This pinion shaft takes a gearmotor's torque to the front crank gear of a surgical arm and carries the brake that holds the arm up. Distances run from the gearhead's face.

1. Gearhead shaft: 8 mm, 16 mm long, with a 3 × 3 mm key.
2. Bearing 17 × 26 × 5 mm, from 3.5 to 8.5 mm.
3. Crank gear: module 1.5, 72 teeth, 20°, profile shift −0.3, from 9 to 17 mm, with its axis 64.5 mm away.
4. Bearing 10 × 22 × 6 mm, from 41 to 47 mm.
5. Brake hub: 10 mm bore with a flat 4 mm from the axis, from 64 to 83 mm. The brake's body ends at 86 mm.
6. Torque: 7.8 N m driving, 10 at peak, 20 from the brake.
7. Greased, indoors.
8. Ten a year.

Centres of 64.5 mm with a 72-tooth gear leave 14 teeth. Cut plain, 14 teeth at 20° would be undercut; a shift of +0.3 prevents that and matches the gear's −0.3. The teeth are 10 mm wide, 2 mm past the gear on the far side.

At the brake's 20 N m the tooth force is 20/0.0105 = 1,900 N. Over 8 mm of contact, with a form factor near 2.75, that bends the root at about 440 MPa. So the shaft is 42CrMo4, turned, hobbed and induction-hardened on the teeth.

The hub is 17 mm for its bearing and bored 8 mm for the gearhead shaft. The keyway ends in a relief groove, with over 3 mm of metal left under the tooth roots. A 14 mm shank leads to the 10 mm tail, whose flat turns the brake hub. Counting only the 9 mm circle inside that flat, 20 N m gives 140 MPa of shear.

CAD program (CadQuery, mm):

```python
"""Front pinion. The hub's end is at z = 0, which lies 3.5 mm from the gearhead's face; the tail points up."""

import math
import cadquery as cq

LEAD, SMALL_LEAD = 0.5, 0.3  # lead-in chamfers
RUN = 0.02  # half of this is taken off the hub's and tail's diameters, for a sliding fit
CRADLE_W = 60
LUG_T = 20
HUB_BEARING = (17, 26, 5)
MODULE = 1.5
PINION_Z = 14
TOOTH_SHIFT = 0.3
BACKLASH = 0.06
GEARHEAD_SHAFT = 8
GEARHEAD_SHAFT_L = 16
GEARHEAD_KEY, PINION_KEYWAY, PINION_RELIEF = (3, 3, 1.5), 11, (11.6, 2)  # width, height, depth in the shaft; length of its way in the pinion; the groove where that runs out
MOUNT_T = 3  # wall that a gearhead is screwed to
FRONT_FACE_X = 11
PINION_HUB_D, PINION_T, PINION_SHANK, PINION_TAIL = HUB_BEARING[0], 10, 14, 10  # hub and tail run in bearings, which keep the tooth load off the gearhead
PINION_COLLAR = (18, 0.5)  # between the hub's bearing and the teeth
HUB_RING_LIP = 0.5
BRAKE_L = 25
PINION_START, PINION_HUB = MOUNT_T + HUB_RING_LIP, HUB_BEARING[2] + PINION_COLLAR[1]  # from a gearhead's face to the pinion, and on to its teeth


def polar(r, degrees):
    return r * math.cos(math.radians(degrees)), r * math.sin(math.radians(degrees))


def turned(points):
    """A turned piece, from (radius, z) corners."""
    return cq.Workplane("XZ").polyline(points).close().revolve(360, (0, 0), (0, 1))


def dowel_hole(d, depth, fit):
    """A stepped hole from z = 0 up, with a lead-in and a drill point."""
    r, drill = (d + fit) / 2, (d - 0.2) / 2
    return turned([
        (0, 0), (r + SMALL_LEAD, 0), (r, SMALL_LEAD), (r, depth),
        (drill, depth), (drill, depth + 1), (0, depth + 1 + drill * math.tan(math.radians(20))),
    ])


def teeth(count, shift):
    """Outline of an involute gear of 20 degrees, with a tooth on +X."""
    pitch, angle = MODULE * count / 2, math.radians(20)
    base, tip, root = pitch * math.cos(angle), pitch + MODULE * (1 + shift), pitch - MODULE * (1.25 - shift)
    involute = lambda a: math.tan(a) - a
    thick = MODULE * (math.pi / 2 + 2 * shift * math.tan(angle)) - BACKLASH
    half = lambda r: math.degrees(thick / 2 / pitch + involute(angle) - involute(math.acos(min(base / r, 1))))
    low = max(base, root)
    radii = [low + (tip - low) * (k / 4) ** 1.5 for k in range(5)]
    step = 360 / count
    outline = cq.Workplane("XY").moveTo(*polar(root, -half(low)))
    for at in (k * step for k in range(count)):
        rising = [polar(r, at - half(r)) for r in radii]
        falling = [polar(r, at + half(r)) for r in reversed(radii)]
        if root < low:
            outline = outline.lineTo(*rising[0])
        outline = (
            outline.spline(rising[1:], includeCurrent=True)
            .threePointArc(polar(tip, at), falling[0])
            .spline(falling[1:], includeCurrent=True)
        )
        if root < low:
            outline = outline.lineTo(*polar(root, at + half(low)))
        outline = outline.threePointArc(polar(root, at + step / 2), polar(root, at + step - half(low)))
    return outline.close()


def keyway_top(bore, key):
    return bore / 2 + key[1] - key[2] + 0.2


PINION_BORE = GEARHEAD_SHAFT_L - PINION_START
PINION_FLAT = 4  # from the axis to the brake hub's flat


def pinion(shank, tail, flat):
    """Hub, teeth, shank and tail along Z. Its keyway, on +X, takes the gearhead's key."""
    h, s, t = (PINION_HUB_D - RUN / 2) / 2, PINION_SHANK / 2, (PINION_TAIL - RUN / 2) / 2
    k, top = PINION_COLLAR[0] / 2, PINION_HUB + PINION_T
    shaft = turned([
        (0, 0), (h - LEAD, 0), (h, LEAD), (h, HUB_BEARING[2]),
        (k, HUB_BEARING[2]), (k, top),
        (s + LEAD, top), (s, top + LEAD), (s, shank),
        (t, shank), (t, tail - LEAD), (t - LEAD, tail), (0, tail),
    ])
    gear = teeth(PINION_Z, TOOTH_SHIFT).extrude(PINION_T).translate((0, 0, PINION_HUB))
    # A broached way, toward +X.
    keyway = cq.Workplane("XY").box(
        keyway_top(GEARHEAD_SHAFT, GEARHEAD_KEY), GEARHEAD_KEY[0], PINION_KEYWAY, centered=(False, True, False)
    )
    relief = cq.Workplane("XY", origin=(0, 0, PINION_KEYWAY)).circle(PINION_RELIEF[0] / 2).extrude(PINION_RELIEF[1])
    brake_flat = cq.Workplane("XY", origin=(PINION_FLAT, 0, flat)).box(
        t, 2 * t, tail - flat, centered=(False, True, False)
    )
    return (
        shaft.union(gear)
        .cut(dowel_hole(GEARHEAD_SHAFT, PINION_BORE + 0.5, 0))
        .cut(keyway)
        .cut(relief)
        .cut(brake_flat)
    )


def crank_pinion_sizes(face):
    shank = face - PINION_START + CRADLE_W / 2
    return shank, shank + LUG_T + BRAKE_L - 2, shank + LUG_T - 2


result = pinion(*crank_pinion_sizes(FRONT_FACE_X))
```
